- **Job:** the coloured tip of a toy cricket's feeler. It should be easy to see across a classroom table.
- **Mates with:** the end of a chenille stem. Its last 4.5 mm is pressed down to 3.1 mm across; behind that the pile is 6.4 mm across. Datum: the point where the full pile ends, with the stem's axis as centre line.
- **Size:** between 20 and 30 mm across.
- **Mass:** under 2 g, as only a thin twisted wire holds it up.
- **Environment:** it quivers all the time the robot runs, and children pull at it. No sharp edges.
- **Number:** 2,000 a year, two on each robot, at very low cost.

A solid ABS disc, 25.5 mm across and 4.4 mm thick, would weigh about 2.4 g, over the limit. So it is a hollow cap with walls of about 1.5 mm, at about 1.3 g. Injection moulding gives the colour and the shape in one shot.

- **Hub:** 6 mm across, with a 3.2 mm bore 4.5 mm deep. It takes the whole pressed end of the stem and leaves 0.1 mm on the diameter for glue. A small chamfer leads the stem in. The hub stands 1.8 mm below the skirt, so its mouth meets the pile.
- **Face:** slightly domed inside a raised rim.
- **Edges:** the upper edge has a 1 mm radius for children's fingers.
- **Mould:** it parts at the widest line, near the skirt's foot. The outside above that line and the hollow below it both have draft, so two plates are enough.

The model, in build123d:

```python
"""Feeler disc. A shallow cap with a raised rim, and a hub for the stem. z = 0 is the hub's mouth."""

import math
from build123d import *

DRAFT = 1
STEM_END_L = 4.5
DISC_D, DISC_H, DISC_EDGE, DISC_RIM_W, DISC_DISH = 25.5, 4.4, 1, 2, 0.4
DISC_WALL, HUB_D, HUB_BORE, HUB_DROP = 1.5, 6, 3.2, 1.8
DISC_PARTING = HUB_DROP + DISC_EDGE / 2


def tan(degrees):
    return math.tan(math.radians(degrees))


radius, top = DISC_D / 2, HUB_DROP + DISC_H
under, dish = top - DISC_DISH - DISC_WALL, radius - DISC_RIM_W - DISC_EDGE
with BuildPart() as disc:
    with BuildSketch(Plane.XZ) as profile:
        with BuildLine():
            TangentArc((0, top), (dish, top - DISC_DISH), tangent=(1, 0))
            Polyline((0, top), (0, STEM_END_L), (HUB_BORE / 2, STEM_END_L), (HUB_BORE / 2, 0.3), (HUB_BORE / 2 + 0.3, 0), (HUB_D / 2, 0), (HUB_D / 2 + under * tan(DRAFT), under),
                     (radius - DISC_WALL - (under - HUB_DROP) * tan(2 * DRAFT), under), (radius - DISC_WALL, HUB_DROP), (radius - DISC_EDGE / 2, HUB_DROP), (radius, DISC_PARTING),
                     (radius - (top - DISC_PARTING) * tan(2 * DRAFT), top), (dish + DISC_DISH, top), (dish, top - DISC_DISH))
        make_face()
        fillet(profile.vertices().group_by(Axis.Y)[-1].sort_by(Axis.X)[-1], DISC_EDGE)
        fillet(profile.vertices().filter_by_position(Axis.Y, under - 0.01, under + 0.01), DISC_WALL / 3)
    revolve(axis=Axis.Z)

result = disc.part
```
